This part presses a circular saw's blade against the flange behind it. Distances run outward from the blade's outer face.

- Spindle: 15.85 mm in diameter with two flats 13 mm apart, ending at 3.2.
- A bolt in the spindle's end presses on this part with a collar 20 mm across. The bolt must never seat on the spindle itself.
- The flange behind the blade bears between diameters 25 and 33.
- The blade has a ring of small holes that starts at diameter 33.8.
- The blade must not slip at 4 N m, and must not work the bolt loose by dragging this part round.
- The user takes it off at every blade change, with resin and dust about.

100,000 a year.

Grip comes from friction, and friction works best far from the axis. The disc is 33 mm across, just inside the blade's holes. A recess 0.4 mm deep and 25 mm wide makes it bear only on its outer ring, opposite the ring behind. At a mean radius of 14.6 mm and a friction of 0.15 on two faces, 4 N m needs 4,000 / (2 × 0.15 × 14.6) = 913 N, which an M8 bolt gives easily.

The bore has two flats 13.1 mm apart, so the disc turns with the spindle and can't drag the bolt. It is 4 mm thick, 0.8 mm more than the spindle's end stands out, so the bolt always clamps the disc.

Flats, recess and bevelled rim all face along the axis. The part is therefore pressed from steel powder and sintered, with no broaching. Zinc flake keeps it from rusting.

The model, in CadQuery:

```python
"""Outer flange."""

import cadquery as cq

ARBOR = 15.875
FLANGE_D, FLANGE_T, FLATS = 33, 4, 13


def turned(*steps):
    """A solid of revolution about z through steps (z, diameter)."""
    points = [(0, steps[0][0]), *[(d / 2, z) for z, d in steps], (0, steps[-1][0])]
    return cq.Workplane("XZ").polyline(points).close().revolve(360, (0, 0, 0), (0, 1, 0))


def flatted_bore(depth):
    flats = cq.Workplane("XY").box(20, FLATS + 0.1, depth, centered=(True, True, False))
    return cq.Workplane("XY").circle(ARBOR / 2 + 0.03).extrude(depth).intersect(flats)


def flange(*steps):
    return (
        turned(*steps)
        .cut(turned((0, 25), (0.4, 24)))  # it grips the blade at its rim
        .cut(flatted_bore(12))
    )


result = flange((0, FLANGE_D), (FLANGE_T - 0.9, FLANGE_D), (FLANGE_T - 0.9, FLANGE_D - 0.6), (FLANGE_T, FLANGE_D - 4.5))
```
